- Cover for the two cylinders of a small air valve block. It is also the opening stop for their pistons and the shelf for a circuit board.
- Datum: middle of the block's long edge at its mounting side; x away from that side, y along the edge.
- Block underside: 18.5 mm in x, 41 mm in y, and 63.5 mm in y up to x 6. Cylinders of 16 mm at (9.25, ±11.3). M2.5 threads at (3, ±19.6) and (15, 0).
- The space behind each piston must breathe.
- Each open piston presses with up to 121 N.
- Board: two M3 fixings at (23, ±16.5), held 5 mm above the plate's lower face.
- Free height under the block, screw heads included: 3.8 mm. Free room to x 33 and y ±27.
- 2,000 a year.

With 3.8 mm of height for plate and screw heads, a flat sheet is the natural form. It is laser-cut from 1.52 mm 5052-H32 and tumbled, with no tool to buy. Heads 1.4 mm high bring the stack to 2.9 mm.

Strength is checked between two screws, 23 mm apart, with a piston's 121 N midway. The moment is 121 x 23 / 4 = 696 N mm. On a strip 16 mm wide, less a 2 mm vent hole, that gives about 129 MPa, against a yield near 190.

The plate measures 29.5 x 48 mm, so it reaches 11 mm past the block and forms the board's shelf. Two 4.2 mm holes there take self-clinching standoffs, which give the board screws a thread that thin sheet cannot.

A 2 mm hole under each cylinder's centre lets the air behind the piston in and out. The piston's rim lands well outside it, so the vent stays open at full stroke. Three 2.9 mm holes clear the M2.5 screws.

The part in build123d (millimetres):

```python
"""End plate."""

from functools import cache
from build123d import *

CLEAR = {1.6: 1.8, 2.5: 2.9, 3: 3.4, 4: 4.5}  # ISO 273 clearance holes
STANDOFF_D = 4.2
SHEET_T = 1.52
BLOCK_T = 18.5
VALVE_X, VALVE_Y = BLOCK_T / 2, 11.3
VALVE_YS = -VALVE_Y, VALVE_Y  # suction, blow-off
END_SCREWS = [(3, -19.6), (3, 19.6), (15, 0)]
BOARD_X = 26.1
BOARD_SCREWS = [(-3.1, -16.5), (-3.1, 16.5)]
END_PLATE = (29.5, 48, 2)


@cache
def make_end_plate():
    """Closes the cylinders, vents them, and carries the board."""
    with BuildPart() as plate:
        with BuildSketch():
            RectangleRounded(*END_PLATE, align=(Align.MIN, Align.CENTER))
            with Locations(*END_SCREWS):
                Circle(CLEAR[2.5] / 2, mode=Mode.SUBTRACT)
            with Locations(*[(VALVE_X, y) for y in VALVE_YS]):
                Circle(1, mode=Mode.SUBTRACT)
            with Locations(*[(BOARD_X + x, y) for x, y in BOARD_SCREWS]):
                Circle(STANDOFF_D / 2, mode=Mode.SUBTRACT)
        extrude(amount=SHEET_T)
    return plate.part


result = make_end_plate()
```
